- Job: the rigid link between the shoulder and elbow joints of a small robot arm, with the wires running inside.
- Datum: the mouth of the shoulder's socket, x = 0. That socket is 82 mm in bore and 9 mm deep, with ten countersunk holes for M4 × 10 at 4.9 mm from its mouth, the first at 18°.
- The elbow's socket faces it with its mouth at x = 133.85. It is 68 mm in bore and 7.4 mm deep, with eight holes for M3 × 6 at 3.8 mm from its mouth, the first at 22.5°. Angles count from the plane of both joints' axes.
- The screw heads sit at radii of 44.1 and 36.6 mm. No tip may reach the wires.
- A rubber ring covers each socket and bridges 1 mm to a shoulder on this part, 90 and 75 mm across.
- Load: up to 129 N m of bending at the shoulder end, or up to 83 N m of torsion.
- 2,000 a year, IP54.

Two coaxial spigots and a bore make this a lathe part. I turn it from 6061-T6, drill and tap the ends, and anodise it.

Between the ends it is 66 mm across with a 3 mm wall. Its section modulus of 8,950 mm³ keeps the bending stress at 14.4 MPa.

The threads decide the ends. The M4 tips stop at a radius of 34.1 mm, so the mouth there is bored to a radius of 34 mm and the spigot wall is 7 mm. The M3 tips stop at 30.6 mm, just outside the 30 mm radius of the bore, which leaves 4 mm of wall for the thread.

Both spigots are 0.08 mm smaller than their sockets and end 0.2 mm short of the bottom, so the flat faces behind them bear on the sockets' mouths and set the position along the tube. The screws set the angle and hold the joint together. A 1 mm step at each end continues the rubber ring's seat, and the flares beyond it lead down to the slim middle.

CAD program (FreeCAD, mm):

```python
"""Upper arm tube. The brief's x is z here, from the mouth of the shoulder's socket at z = 0; the joints' axes lie along x."""

import math
import FreeCAD as App
import Part
from FreeCAD import Vector

UPPER_ARM = 243.65
GAP = 1  # between a socket's end and the next barrel
RING_T = 0.75
SPIGOT_FIT = 0.04
LEAD_IN = 0.4
SCREW_DEPTH = 3.8  # radial screws, from a socket's end
SPIGOT_WALL = {3: 4.5, 4: 7}


class Module:
    """One size of joint. z runs from the barrel's output end to the cap, and the port looks along +x."""

    def __init__(self, r, port, recess, spigot_r, seam_screw, seam_count):
        self.r = r  # barrel
        self.port = port  # end of the port
        self.recess = recess  # depth of a socket, and length of the seat of its flat ring
        self.spigot_r = spigot_r
        self.seam_screw = seam_screw
        self.seam_count = seam_count
        self.seat_r = self.r - RING_T


LARGE = Module(r=45, port=58.8, recess=9, spigot_r=41, seam_screw=4, seam_count=10)
MEDIUM = Module(r=37.5, port=51, recess=7.4, spigot_r=34, seam_screw=3, seam_count=8)
UPPER_TUBE_R = 33
TUBE_WALL = 3
UPPER_TUBE_L = UPPER_ARM - LARGE.port - MEDIUM.port


def figure(points):
    """A closed outline through (u, v) or (u, v, corner radius)."""
    corners = [Vector(p[0], 0, p[1]) for p in points]
    pieces = []  # start, end and arc of each corner
    for i, p in enumerate(points):
        corner = corners[i]
        if len(p) < 3:
            pieces.append((corner, corner, None))
            continue
        radius = p[2]
        back = (corners[i - 1] - corner).normalize()
        ahead = (corners[(i + 1) % len(corners)] - corner).normalize()
        half = back.getAngle(ahead) / 2
        reach = radius / math.tan(half)
        start, end = corner + back * reach, corner + ahead * reach
        middle = corner + (back + ahead).normalize() * (radius / math.sin(half) - radius)
        pieces.append((start, end, Part.Arc(start, middle, end).toShape()))
    edges = []
    for i, (start, end, arc) in enumerate(pieces):
        edges.append(Part.LineSegment(pieces[i - 1][1], start).toShape())
        if arc:
            edges.append(arc)
    return Part.Face(Part.Wire(edges))


def turned(points):
    return figure(points).revolve(Vector(0, 0, 0), Vector(0, 0, 1), 360)


def screw_depth(s):
    return SCREW_DEPTH + 1.1 * (s.seam_screw - 3)


def radial(s, z, depth):
    """The holes of a socket's ring of radial screws, at height z."""
    hole = Part.makeCylinder(s.seam_screw / 2, depth, Vector(s.spigot_r, 0, z), Vector(-1, 0, 0))
    return [hole.rotated(Vector(0, 0, 0), Vector(0, 0, 1), (k + 0.5) * 360 / s.seam_count) for k in range(s.seam_count)]


def shifted(points, dz, way=1):
    return [(p[0], dz + way * p[1], *p[2:]) for p in points]


def tube_lines(first, second, radius, length):
    """A link tube between two sockets: its outside and its bore, both from the first end."""

    def flare(s):
        r, rise = s.spigot_r - SPIGOT_FIT, s.r - radius
        return [(r - LEAD_IN, -s.recess + 0.2), (r, -s.recess + 0.2 + LEAD_IN), (r, 0), (s.seat_r, 0), (s.seat_r, GAP), (s.r, GAP), (s.r, 3.5, 3), (radius, 4.5 + 1.1 * rise, 8)]

    def mouth(s):
        r = s.spigot_r - SPIGOT_WALL[s.seam_screw]
        wall = [(r, 4), (radius - TUBE_WALL, 4 + 1.3 * abs(r - radius + TUBE_WALL))] * (r > radius - TUBE_WALL)
        return [(max(r, radius - TUBE_WALL) + 0.5, -s.recess + 0.2), (max(r, radius - TUBE_WALL), -s.recess + 0.7), *wall]

    return flare(first) + shifted(flare(second), length, -1)[::-1], mouth(first) + shifted(mouth(second), length, -1)[::-1]


def tube_holes(first, second, length):
    return radial(first, -screw_depth(first), 8) + radial(second, length + screw_depth(second), 8)


def link_tube(first, second, radius, length):
    outside, bore = tube_lines(first, second, radius, length)
    return turned(outside + bore[::-1]).cut(tube_holes(first, second, length))


UPPER_TUBE = (LARGE, MEDIUM, UPPER_TUBE_R, UPPER_TUBE_L)

result = link_tube(*UPPER_TUBE)
Part.show(result)
```
